- Black front hatch of a robot's skirt, taken off to service scanner, camera, speakers and lamps.
- Datum: floor under the axle's middle, y rearward, z up, mm.
- Skirt, 3 mm wall: its front stands at y −262 (z 150), −243 (z 210), −227 (z 275) and −218 (z 340), and ends in a flat deck at z 369.5.
- Opening to cover: 136 wide from z 132 to 352, then about 80 wide to z 380.
- Two M4 rivet nuts at (±45, −104, 385) face forward, heads 1 mm proud. A straight key reaches them only through the slot above the deck.
- Scanner: 70 across at (0, −158), rising through the deck. It looks out above z 375, over 250 degrees round the front, and is blind to the rear.
- Camera: front face y −223.5, centre z 276, view 87 × 58 degrees. Its lenses and projector stand at x −16, 0 and 16, 1.5 mm behind that face.
- Knocks from luggage. 2,000 a year.

No screw should show on the front, and the only threads lie deep in the slot. So the panel hangs at its foot and is screwed at its top.

Two ribs at x = ±50 reach through the opening and drop 4 mm behind its lower edge. The panel is offered up a little high, let down, and held by two screws. Its top lies on the deck, 2.5 mm thick and so below the scanner's view. A slot 73 mm wide forks it round the 70 mm scanner. Each prong ends in an upright tab with a 5.5 mm hole, which takes up moulding tolerance.

It is PC-ABS for toughness, black in the mass, 2.5 mm thick, and follows the skirt at 0.1 mm. At 158 mm wide it covers the opening by 11 mm a side at the foot.

The camera looks through a 58 × 13 mm aperture with a lip, flared outward. A slide forms it, while the core rises behind the tabs. The screw holes are drilled.

The outer corners of the camera's view set the aperture's length. At the lip's face, 10 mm in front of the lenses, the round ends of a 50 mm aperture would cut them by 1.8 mm. At 58 mm the corners clear by 0.8 mm, which covers the 0.75 mm of play in the screw holes.

The model, in build123d:

```python
"""Sensor panel."""

import functools
import math
from build123d import *

WALL = 3
TRIM = 2.5  # wall of the smaller mouldings
BOND = 0.1  # gap between the panel and the skirt
SKIRT = ((92, 237, 276, 251, 3.7), (150, 230, 262, 240, 3.42), (210, 222, 243, 227, 3.05), (275, 216, 227, 217, 2.7), (340, 213, 218, 211, 2.55), (402, 211, 215, 207, 2.5))
LOWER = ((424.5, 213, 217, 209, 2.55), (520, 204, 200, 189, 2.95), (615, 196, 186, 172, 3.5), (708, 190, 176, 160, 4.1), (740, 188, 173, 156.5, 4.3))
DECK = 369.5
SLOT = ((260, -300), (260, 73), (58, -105))  # half the plan of the scanning slot
NECK_LEAN = 3
PANEL, PANEL_BLEND = ((79, 122), (76, DECK + TRIM)), 2
PANEL_OPENING, PANEL_HOOK_X, PANEL_HOOK = ((68, 132), (68, 352), (38, 356), (40, 380)), 50, (1.8, 5, 4)  # a hook's thickness, reach and drop
PANEL_SCREW_X, PANEL_SCREW_Z, PANEL_TAB = 45, 385, ((8, -14.5), (7, 7))  # its screws lie level in the scanning slot, and a straight key reaches them beside the lidar
RIVET_NUT = (6, 10, 9, 1)  # hole, length, head, its thickness
APERTURE_Z, APERTURE = 276, (58, 13)  # its round ends clear the corners of the camera's view
CLEAR = {3: 3.4, 3.5: 3.9, 4: 4.5, 4.2: 4.8, 5: 5.5, 6: 6.6}
LIDAR_Y = -158
LIDAR_D = 70
FRONT = (0, -1, 0)
RIGHT = (1, 0, 0)
SIDES = (-1, 1)
ON = (Align.CENTER, Align.CENTER, Align.MIN)


def both(*points):
    return [(side * x, *rest) for x, *rest in points for side in SIDES]


def facing(point, way, x_dir=None):
    return Plane(point, x_dir=x_dir, z_dir=way).location


def slope(degrees):
    return math.tan(math.radians(degrees))


PANEL_NUTS = [facing((side * PANEL_SCREW_X, SLOT[2][1] + (PANEL_SCREW_Z - DECK) * slope(NECK_LEAN), PANEL_SCREW_Z), (0, -1, slope(NECK_LEAN)), RIGHT) for side in SIDES]


def outline(row, inset=0.0):
    """The closed curve of a row, moved inward by inset."""
    z, half, front, back, n = row
    deep, points = (front + back) / 2, []
    for k in range(48):
        c, s = math.cos(math.radians(45 + 7.5 * k)), math.sin(math.radians(45 + 7.5 * k))
        r = (abs(c) ** n + abs(s) ** n) ** (-1 / n)
        normal = Vector(math.copysign(abs(c) ** (n - 1), c) / half, math.copysign(abs(s) ** (n - 1), s) / deep).normalized()
        points.append(Vector(half * r * c, deep * r * s + (back - front) / 2, z) - normal * inset)
    return Wire([Edge.make_spline(points, periodic=True, parameters=list(range(49)))])


@functools.cache
def body(rows, inset=0.0):
    """The solid that flows smoothly through the skirt's rows."""
    return Solid.make_loft([outline(row, inset) for row in rows], ruled=rows not in (SKIRT, LOWER))


def skin_hit(rows, start, way, inset=0.0):
    """Where a ray from inside meets a skin, and the skin's normal there."""
    return max(body(rows, inset).find_intersection_points(Axis(start, way)), key=lambda hit: hit[0].dot(Vector(way)))


def layer(solid, low, high):
    with BuildPart() as part:
        add(solid)
        with Locations((0, 0, low)):
            Box(700, 700, high - low, align=ON, mode=Mode.INTERSECT)
    return part.part


def figure(points, radius=0.0, grow=0.0, half=True):
    """A polygon with round corners; a half outline is completed across x = 0."""
    with BuildSketch() as sketch:
        Polygon(*points, *([(-x, y) for x, y in points[::-1]] if half else []), align=None)
        if radius:
            fillet(sketch.vertices(), radius)
        if grow:
            offset(amount=grow)
    return sketch.sketch


def through(sketch, way=-1):
    """A front view carried out through the front (-1) or the back (1) of the robot."""
    with BuildPart() as part:
        with BuildSketch(Plane.XZ.offset(-110 * way)):
            add(sketch)
        extrude(amount=200, dir=(0, way, 0))
    return part.part


def panel_hooks():
    """Two ribs that reach through the skirt's opening and down behind its lower edge."""
    (thick, reach, drop), sill = PANEL_HOOK, PANEL_OPENING[0][1]
    edge = skin_hit(SKIRT, (PANEL_HOOK_X, 0, sill), FRONT, WALL)[0].Y + 0.2
    with BuildPart() as hooks:
        with BuildSketch(Plane.XY.offset(sill - drop)):
            with Locations(*both((PANEL_HOOK_X, edge + reach))):
                Rectangle(thick, 20, align=(Align.CENTER, Align.MAX))
        extrude(amount=45, taper=-0.6)
        with Locations((0, edge, sill + 0.5)):
            Box(200, 30, 10, rotation=(3, 0, 0), align=(Align.CENTER, Align.MAX, Align.MAX), mode=Mode.SUBTRACT)
        add(body(SKIRT, -TRIM / 2), mode=Mode.INTERSECT)
    return hooks.part


def panel_moulding():
    with BuildPart() as panel:
        add(body(SKIRT, -TRIM - BOND))
        add(through(figure(PANEL)), mode=Mode.INTERSECT)
        fillet(panel.edges().group_by(Axis.Z, tol_digits=2)[-1].sort_by(Axis.Y)[0], PANEL_BLEND)
        with BuildSketch(Plane.XZ.offset(222)):  # lip round the camera's aperture
            with Locations((0, APERTURE_Z)):
                SlotOverall(APERTURE[0] + 6, APERTURE[1] + 6)
        extrude(amount=10, taper=3)
        add(layer(body(SKIRT, -BOND), 0, DECK), mode=Mode.SUBTRACT)
        add(panel_hooks())
        with BuildSketch(Plane.XY.offset(DECK)):  # the top forks round the lidar
            add(figure(((72, -202), (PANEL[0][0], -190), (PANEL[0][0], SLOT[2][1]))))
        extrude(amount=TRIM)
        with BuildSketch(Plane.XY.offset(DECK)):
            with Locations((0, LIDAR_Y + 30)):
                SlotCenterToCenter(60, LIDAR_D + 3, rotation=90)
        extrude(amount=TRIM, mode=Mode.SUBTRACT)
        seats = [Plane(nut).offset(RIVET_NUT[3]) for nut in PANEL_NUTS]
        split(bisect_by=seats[0])
        with BuildSketch(*seats) as tab:  # a tab for the screw at the end of each prong
            add(figure(PANEL_TAB))
            fillet(tab.vertices().group_by(Axis.Y)[-1], 4)
        extrude(amount=TRIM)
        with BuildSketch(Plane.XZ.offset(215)):
            with Locations((0, APERTURE_Z)):
                SlotOverall(*APERTURE)
        extrude(amount=25, taper=-2, mode=Mode.SUBTRACT)
    return panel.part


with BuildPart() as panel:
    add(panel_moulding())
    with Locations(*PANEL_NUTS):
        Cylinder(CLEAR[5] / 2, 12, mode=Mode.SUBTRACT)

result = panel.part
```
